- Job: hold four live copper bars apart and off an earthed plate in a 660 V switchboard.
- Datum: middle of the base; x to the right, z up. The bars run square to x and z.
- Bars: 25 wide, up to 8 thick, undersides at (x, z) = (-50.5, 25), (-20.5, 75), (20.5, 50), (50.5, 25).
- Under each bar's centre, a brass M6 insert, top flush with the bar's underside: collar 11.5 × 2, shank 9, 14.7 long overall.
- At (0, 105), a brass M5 insert for a guard, 8 across and 13 long, top flush.
- Plate: M6 bolts at x = -18.5 and 21.5, fitted from above the base with a spanner.
- Loads: 450 N sideways on each bar at once; 6 N·m on each M6 insert.
- Insulation: 14 mm over surfaces; 2.5 mm under live inserts; tracking index 600.
- Room: 150 × 120, and 20 along the bars.
- Indoors, -40 to +70 °C.
- 50,000 a year.

Live metal at three heights, tracking and a yearly 50,000 point to BMC, pressed round the five inserts in one shot. The frame is 135 × 105 × 18 mm, which leaves 3.25 mm of compound beside each collar.

Each seat is 26 mm wide, with a lip about 3.5 to 4 mm thick and 5 mm high on its outer side to stop the bar sliding. A window through the thickness saves compound and lets a spanner reach the bolts. Its floor is 9 mm thick at the bolts, where overturning bends it, and 6 mm between them.

The window's roofs lie 15 mm below the inner seats at the front, barely past the 14.7 mm inserts. A low boss under each brings the cover to 3 mm, and runs out to the rear face so that the window's core can draw.

Ends and window have 1° of draft. The tall walls have 0.5°, which keeps the lips above them thick.

The model, in CadQuery:

```python
"""Body."""

from math import cos, radians, sin, tan
import cadquery as cq

LENGTH, HEIGHT, THICK = 135, 105, 18
DRAFT = 1  # ends and window along the thickness, lips and bolt holes along the height
WALL_DRAFT = 0.5  # the tall walls of post and steps
POST_W = 15
SEAT_W = 26  # takes a 25 mm flat copper busbar to EN 13601
RISE = 25
LIP_W, LIP_H, LIP_R = 4, 5, 1.2
CORNER_R = 0.5  # post and base
ROOT_R = 0.3  # at the sides of a seat, clear of a bar's edges
INNER_X = (POST_W + SEAT_W) / 2
OUTER_X = INNER_X + SEAT_W + LIP_W
SEATS = [(-OUTER_X, RISE), (-INNER_X, 3 * RISE), (INNER_X, 2 * RISE), (OUTER_X, RISE)]
WINDOW_X, WINDOW_W = 1.5, 59  # the tall leg is the thicker one
BRIDGE = 15  # from an inner seat down to its roof, at the front face
HIGH_ROOF, LOW_ROOF = (z - BRIDGE for _, z in SEATS[1:3])
SLOPE_X, SLOPE_ANGLE = -1.5, 8
RAIL_H, PAD_H, PAD_GAP = 6, 9, 27
WINDOW_R, ROOF_R, KNEE_R, RIM_R = 2, 3, 5, 1
MOUNT_D, MOUNT_PITCH = 7, 40  # ISO 273 coarse clearance for M6 panel bolts
M6, M6_PITCH = 6, 1
M5, M5_PITCH = 5, 0.8
BAR_INSERT = dict(d=9, length=14.7, thread=M6, pitch=M6_PITCH, tapped=10.4, drilled=13.9, grooves=(3, 7.5))
POST_INSERT = dict(d=8, length=13, thread=M5, pitch=M5_PITCH, tapped=10, drilled=11.5, grooves=(5, 9))  # depths
KNURL_DEPTH, POST_TEETH = 0.3, 24
END_CHAMFER = 1
GROOVE_W, GROOVE_DEPTH = 2, 0.6  # hold against pulling out
COLLAR_D, COLLAR_T = 11.5, 2  # takes 5 kN of clamp force at 76 MPa round a bar's hole of 7
BAR_FACES = [(x, 0, z) for x, z in SEATS]
COVER = 3  # compound under the live ends of the inner inserts
BOSS_D, BOSS_SLOPE, BOSS_R = 8.5, 35, 2


def outline():
    """The post and four steps, each with a lip on its outer side."""
    wall, lip = tan(radians(WALL_DRAFT)), tan(radians(DRAFT))
    points = []
    for side, seats in ((-1, SEATS[1::-1]), (1, SEATS[2:])):
        corners, top = [], HEIGHT
        for x, z in seats:
            inner, outer = abs(x) - SEAT_W / 2, abs(x) + SEAT_W / 2
            corners += [(inner - (top - z) * wall, top), (inner, z), (outer, z), (outer + LIP_H * lip, z + LIP_H)]
            top = z + LIP_H
        corners += [(LENGTH / 2, top), (LENGTH / 2, 0)]
        points += [(side * x, z) for x, z in corners[::side]]
    return points


def make_window():
    """Two roofs joined by a sloping wall, over a rail with two bolt pads."""
    # Sizes hold at the rear, the roofs at the front, where the core is larger by its draft
    grow = THICK * tan(radians(DRAFT))
    slope = radians(SLOPE_ANGLE)
    left, right = WINDOW_X - WINDOW_W / 2 - grow, WINDOW_X + WINDOW_W / 2 + grow
    pad_left, pad_right = WINDOW_X - PAD_GAP / 2 - grow, WINDOW_X + PAD_GAP / 2 + grow
    pad, rail = PAD_H - grow, RAIL_H - grow
    slope_top = SLOPE_X + grow / cos(slope) - grow * tan(slope)
    knee = slope_top + (HIGH_ROOF - LOW_ROOF) * tan(slope)
    # (z, x) of each corner and its radius
    corners = {(pad, left): WINDOW_R + grow, (HIGH_ROOF, left): WINDOW_R + grow,
               (HIGH_ROOF, slope_top): ROOF_R + grow, (LOW_ROOF, knee): KNEE_R - grow,
               (LOW_ROOF, right): ROOF_R + grow, (pad, right): WINDOW_R + grow,
               (pad, pad_right): WINDOW_R - grow, (rail, pad_right): 0,
               (rail, pad_left): 0, (pad, pad_left): WINDOW_R - grow}
    points = list(corners)
    sketch = cq.Sketch().polygon(points + points[:1])
    for (z, x), radius in corners.items():
        if radius:
            sketch = sketch.reset().vertices(cq.selectors.NearestToPointSelector((z, x, 0))).fillet(radius)
    sketch = sketch.reset()
    return cq.Workplane("ZX", origin=(0, -THICK / 2, 0)).placeSketch(sketch).extrude(THICK, taper=DRAFT)


def make_boss():
    """A low boss that hangs under an inner seat and runs out to the rear, so that the window's core draws off it."""
    depth = BAR_INSERT["length"] + COVER
    tilt = radians(DRAFT)
    plane = cq.Plane(origin=(0, 0, -depth), xDir=(1, 0, 0), normal=(0, sin(tilt), cos(tilt)))
    behind = cq.Workplane("XY", origin=(0, THICK / 2, -depth)).box(
        2 * THICK, 2 * THICK, 2 * THICK, centered=(True, False, True)
    )
    return (
        cq.Workplane(plane)
        .center(0, THICK / 2)
        .slot2D(THICK + BOSS_D, BOSS_D, 90)
        .extrude(COVER, taper=BOSS_SLOPE - 90)
        .faces("<Z")
        .edges()
        .fillet(BOSS_R)
        .cut(behind)
    )


def make_frame():
    """The body without bolt holes and insert pockets."""
    front, rear = LENGTH / 2, LENGTH / 2 - THICK * tan(radians(DRAFT))
    plan = (
        cq.Workplane("XY")
        .polyline([(-front, -THICK / 2), (front, -THICK / 2), (rear, THICK / 2), (-rear, THICK / 2)])
        .close()
        .extrude(HEIGHT)
    )
    frame = (
        cq.Workplane("XZ", origin=(0, THICK / 2, 0))
        .polyline(outline())
        .close()
        .extrude(THICK)
        .intersect(plan)
    )
    roots, lip_tops = [z for _, z in SEATS], [z + LIP_H for _, z in SEATS]
    for levels, radius in ((lip_tops, LIP_R), (roots, ROOT_R), ([0, HEIGHT], CORNER_R)):
        across = frame.edges().filter(lambda e: abs(e.Center().y) < 1 and round(e.Center().z) in levels)
        frame = across.fillet(radius)
    frame = frame.cut(make_window())
    rim = frame.faces("<Y").val().innerWires()[0].Edges()
    frame = frame.newObject(rim).fillet(RIM_R)
    boss = make_boss()
    for face in BAR_FACES[1:3]:
        frame = frame.union(boss.translate(face))
    return frame


def make_mount_cores():
    """The two drafted bolt holes through the pads."""
    core = cq.Solid.makeCone(MOUNT_D / 2 + PAD_H * tan(radians(DRAFT)), MOUNT_D / 2, PAD_H)
    return (
        cq.Workplane("XY")
        .pushPoints([(WINDOW_X - MOUNT_PITCH / 2, 0), (WINDOW_X + MOUNT_PITCH / 2, 0)])
        .eachpoint(lambda loc: core.moved(loc))
    )


def knurl_points(d, teeth):
    """Crests and roots of the straight knurl that the post insert's rod is drawn with."""
    points = []
    for k in range(2 * teeth):
        r, angle = d / 2 - k % 2 * KNURL_DEPTH, radians(180 * k / teeth)
        points.append((r * cos(angle), r * sin(angle)))
    return points


def make_grooves(d, grooves, **_):
    """The rings that are turned out of an insert."""
    ring = cq.Workplane("XY").circle(d).circle(d / 2 - GROOVE_DEPTH).extrude(-GROOVE_W).val()
    return (
        cq.Workplane("XY")
        .pushPoints([(0, 0, -depth) for depth in grooves])
        .eachpoint(lambda loc: ring.moved(loc))
    )


def make_bar_anchor():
    """A bar insert's outside, hanging from its top face."""
    # The shank is knurled against turning and drawn plain at its crests
    shank = (
        cq.Workplane("XY")
        .circle(BAR_INSERT["d"] / 2)
        .extrude(-BAR_INSERT["length"])
        .faces("<Z")
        .edges()
        .chamfer(END_CHAMFER)
    )
    collar = cq.Workplane("XY").circle(COLLAR_D / 2).extrude(-COLLAR_T)
    return collar.union(shank).cut(make_grooves(**BAR_INSERT))


def make_post_anchor():
    """The post insert's outside, hanging from its top face."""
    return (
        cq.Workplane("XY")
        .polyline(knurl_points(POST_INSERT["d"], POST_TEETH))
        .close()
        .extrude(-POST_INSERT["length"])
        .cut(make_grooves(**POST_INSERT))
    )


body = make_frame().cut(make_mount_cores())
bar_anchor = make_bar_anchor()
for face in BAR_FACES:
    body = body.cut(bar_anchor.translate(face))
body = body.cut(make_post_anchor().translate((0, 0, HEIGHT)))

result = body
```
